- Holds a mower's blade motor, keeps it dry, and slides up and down with it.
- Datum: the blades' underside, on the axis, at mid-height; z up, mm. Travel ±20.
- Motor: 48 x 52, shaft down, face at z 23, 22 pilot, four M4 on a 30 circle, sealed by a 38 x 2 O-ring. 0.36 N m peak; 9 N in all.
- Blade guard: hangs under the cup; bore 46, four 2.9 screws at radius 28.5.
- Fixed wiper for a 70 tube, z 43 to 47; above it a 70.4 guide hole, its floor ending at z 49.5.
- Height drum: bore radius 47, with six short thread lengths at z 95; lead 60, right-hand. It turns; the cup mustn't.
- Guide posts at y ±36.4 to ±40.8, in pairs 4.3 apart.
- Wet grass below, 70 °C above.

The wiper must find smooth tube at both ends of travel. The lower part is therefore a plain 70 mm cylinder from z 21.5 to 70.5. At the lowest setting the step above it stops 1 mm over the guide's floor.

From there to z 119 the cup widens and carries the six-start thread. These 48.5 mm cover the 40 mm of travel. Two flats, 72 mm apart, interrupt the thread. The mould halves part across them and free it without unscrewing. Their parting line also runs down the tube, under the wiper; there it must be polished flush, or water creeps past along it.

A 4 mm key on each flat runs between the posts and stops the cup from turning. At peak torque they share 0.36 / 0.0386 = 9.3 N. Draft on the posts leaves more play higher up.

Glass-filled nylon stands the motor's heat. The floor is 3 mm thick with a groove for the O-ring. The ring seals the motor's face, not its shaft, which the cup leaves open to the wet; with the motor's pilot in it, the 3 mm floor has no room for a shaft seal. The motor's maker is therefore asked for a rubber-sealed lower bearing, 608-2RS, instead of a plain 608. Both are 8 x 22 x 7 mm, so the motor still fits the cup. A 45.8 mm spigot centres the guard, whose screws enter blind bosses, so no water gets in there.

The model, in FreeCAD:

```python
"""Motor cup."""

import math
import FreeCAD as App
import Part
from FreeCAD import Vector

DRAFT, SLIGHT = (math.tan(math.radians(angle)) for angle in (1, 0.55))  # mould draft on walls; on ribs, bosses and bores
COVE = 1.2
BOSS = {2.2: 5, 2.9: 6.2, 3.5: 7.4, 4.2: 8.6}
PILOT = {2.2: 1.75, 2.9: 2.3, 3.5: 2.8, 4.2: 3.35}
CORD, GLAND, GLAND_W = 2, 1.5, 2.7
CUT_HEIGHT = 40
LEAD = 60
STARTS = 6
ROOT_R = 43
CREST_R = 46.5
THREAD_Z, THREAD_TURN = 135, 24  # the drum's thread: its height from the ground, which lies CUT_HEIGHT below the origin, and its angle from +x; it lies in the middle of the cup's, so that it pulls as well as lifts at every height
CUP_D, CUP_WALL, CUP_FOOT, CUP_FLOOR, CUP_STEP, CUP_TOP, CUP_FLAT, CUP_KEY = 70, 2.5, 20, 3, 70.5, 119, 36, 4  # the flats and keys lie above CUP_STEP
BLADE_MOTOR_PCD = 30
MOTOR_ORING_D = 38
GUARD_SCREW_R = 28.5
GUARD_PILOT = 7.5
THREAD_TIP = 1  # the least thickness at which a start of the cup's thread ends
GUARD_BORE, SPIGOT_H = 46, 2  # the guard is centred on the cup

ORIGIN, UP = Vector(0, 0, 0), Vector(0, 0, 1)


def tan(degrees):
    return math.tan(math.radians(degrees))


def polar(r, degrees):
    return r * math.cos(math.radians(degrees)), r * math.sin(math.radians(degrees))


def outline(points):
    """The closed polygon through points."""
    points = [Vector(*p) for p in points]
    return Part.makePolygon(points + points[:1])


def prism(plan, z0, z1):
    """A plan (x, y) raised from z0 to z1."""
    return Part.Face(outline([(x, y, z0) for x, y in plan])).extrude(Vector(0, 0, z1 - z0))


def oblong(x0, x1, width, z0, z1):
    """A block along x, from x0 to x1 and width wide at z0, that narrows by SLIGHT toward z1."""
    def plan(z):
        inset = SLIGHT * abs(z - z0)
        a, b, w = x0 + inset, x1 - inset, width / 2 - inset
        return outline([(a, -w, z), (b, -w, z), (b, w, z), (a, w, z)])
    return Part.makeLoft([plan(z0), plan(z1)], True, True)


def peg(d, z0, z1, at=(0, 0), draft=DRAFT):
    """A round boss or hole, d across at z0, that narrows by draft toward z1."""
    length = abs(z1 - z0)
    return Part.makeCone(d / 2, d / 2 - draft * length, length, Vector(at[0], at[1], z0), Vector(0, 0, z1 - z0))


def rod(d, z0, z1, at=(0, 0)):
    return Part.makeCylinder(d / 2, z1 - z0, Vector(at[0], at[1], z0))


def boss(screw, z0, z1, at):
    """A boss for a thread-forming screw, from the wall at z0 to its face at z1."""
    return peg(BOSS[screw], z1, z0, at, -SLIGHT)


def pilot(screw, z0, z1, at):
    """Its cored hole, from its mouth at z0."""
    return peg(PILOT[screw], z0, z1, at, SLIGHT)


def o_ring_groove(bore, z):
    """The groove of a face seal, from z upward."""
    inner = bore + CORD - GLAND_W
    return rod(inner + 2 * GLAND_W, z, z + GLAND).cut(rod(inner, z, z + GLAND))


def turned(profile):
    """A turned shape, from (radius, z)."""
    return Part.Face(outline([(r, 0, z) for r, z in profile])).revolve(ORIGIN, UP, 360)


def across(profile, y0, y1):
    """A side profile (x, z) drawn from y0 to y1."""
    return Part.Face(outline([(x, y0, z) for x, z in profile])).extrude(Vector(0, y1 - y0, 0))


def round_at(solid, z, r):
    """The solid with its edges at height z rounded."""
    edges = [e for e in solid.Edges if abs(e.BoundBox.ZMin - z) < 0.001 and abs(e.BoundBox.ZMax - z) < 0.001]
    return solid.makeFillet(r, edges)


def thread(r0, half0, r1, half1, sweep, z):
    """A length of the right-hand six-start thread, centred on +x at height z."""
    def cut_at(angle):
        rise = z + LEAD * angle / 360
        return outline([(*polar(r, angle), rise + h) for r, h in ((r0, -half0), (r1, -half1), (r1, half1), (r0, half0))])
    return Part.makeLoft([cut_at(sweep * (k / 8 - 0.5)) for k in range(9)], True, False, False, 8)


def thread_half(r):
    """Half the thickness of the cup's thread at radius r."""
    return 2.7 + (CREST_R - r) * tan(20)


def guard_screws():
    return [polar(GUARD_SCREW_R, 90 * k) for k in range(4)]


def blade_motor_screws():
    return [polar(BLADE_MOTOR_PCD / 2, 45 + 90 * k) for k in range(4)]


def cup_flats():
    reach, side = CREST_R + 2, CUP_FLAT
    end = side - reach * DRAFT
    return prism([(-reach, end), (0, side), (reach, end), (reach, -end), (0, -side), (-reach, -end)], CUP_STEP, CUP_TOP)


def cup_thread(z):
    """One start, centred at height z; where it would run out of the cup's step or top in a feather edge, it is cut off square."""
    reach, spare = CREST_R + 2, thread_half(CREST_R) - THREAD_TIP
    low, high = (polar(CREST_R, min(max((end - z) * 360 / LEAD, -55), 55))[1] for end in (CUP_STEP + CREST_R * DRAFT - spare, CUP_TOP + spare))
    start = thread(ROOT_R - 0.5, thread_half(ROOT_R - 0.5), CREST_R, thread_half(CREST_R), 120, z)
    return start.common(prism([(0, low - reach * DRAFT), (reach, low), (reach, high), (0, high + reach * DRAFT)], 0, 2 * CUP_TOP))


floor, pitch, spigot = CUP_FOOT + CUP_FLOOR, LEAD / STARTS, GUARD_BORE / 2 - 0.1
first = THREAD_Z - LEAD * THREAD_TURN / 360 - CUT_HEIGHT + pitch / 2 - 3 * pitch

cup = rod(2 * ROOT_R, CUP_STEP, CUP_TOP).rotated(ORIGIN, UP, 90)  # the seam goes where the flats cut it away
starts = [cup_thread(first + k * pitch) for k in range(7)]
cup = cup.fuse(starts + [s.rotated(ORIGIN, UP, 180) for s in starts])  # the thread is interrupted at the flats
cup = cup.common(cup_flats()).removeSplitter()
cup = cup.cut(across([(-50, CUP_STEP + 50 * DRAFT), (0, CUP_STEP), (50, CUP_STEP + 50 * DRAFT), (50, 0), (-50, 0)], -50, 50))

key = prism([(-CUP_KEY / 2, CUP_FLAT - 1), (CUP_KEY / 2, CUP_FLAT - 1), (CUP_KEY / 2, CUP_FLAT + 4.9), (0, CUP_FLAT + 5), (-CUP_KEY / 2, CUP_FLAT + 4.9)], CUP_STEP, CUP_TOP)
cup = cup.fuse([key, key.mirror(ORIGIN, Vector(0, 1, 0))]).removeSplitter()

cup = cup.fuse(turned([(0, CUP_FOOT), (CUP_D / 2 - 1, CUP_FOOT), (CUP_D / 2, CUP_FOOT + 1.5), (CUP_D / 2, CUP_STEP + 1.5), (0, CUP_STEP + 1.5)])).removeSplitter()
cup = cup.fuse(turned([(spigot, CUP_FOOT), (spigot, CUP_FOOT - SPIGOT_H + 0.5), (spigot - 0.5, CUP_FOOT - SPIGOT_H), (spigot - 2, CUP_FOOT - SPIGOT_H), (spigot - 2.2, CUP_FOOT)])).removeSplitter()

cup = cup.cut(round_at(peg(CUP_D - 2 * CUP_WALL + 0.8, CUP_TOP, floor, draft=SLIGHT), floor, COVE))
upper = round_at(peg(2 * (ROOT_R - 2), CUP_TOP, CUP_STEP + CUP_WALL, draft=SLIGHT), CUP_STEP + CUP_WALL, COVE)
cup = cup.cut(upper.common(oblong(-50, 50, 2 * CUP_FLAT - 5, CUP_TOP, CUP_STEP)))

rib = oblong(GUARD_SCREW_R, CUP_D / 2 - 1.5, 2.4, floor - 1, floor + 6)
for k, at in enumerate(guard_screws()):
    cup = cup.fuse([boss(2.9, floor - 1, floor + 6.5, at), rib.rotated(ORIGIN, UP, 90 * k)]).removeSplitter()

holes = [rod(22.2, CUP_FOOT, floor)]
holes += [rod(4.5, CUP_FOOT, floor, at) for at in blade_motor_screws()]
holes += [pilot(2.9, CUP_FOOT, CUP_FOOT + GUARD_PILOT, at) for at in guard_screws()]
cup = cup.cut(holes)
cup = cup.cut(o_ring_groove(MOTOR_ORING_D, floor - GLAND))  # seals the motor's face; its lower bearing, a 608-2RS, seals the shaft

result = cup.removeSplitter()
Part.show(result)
```
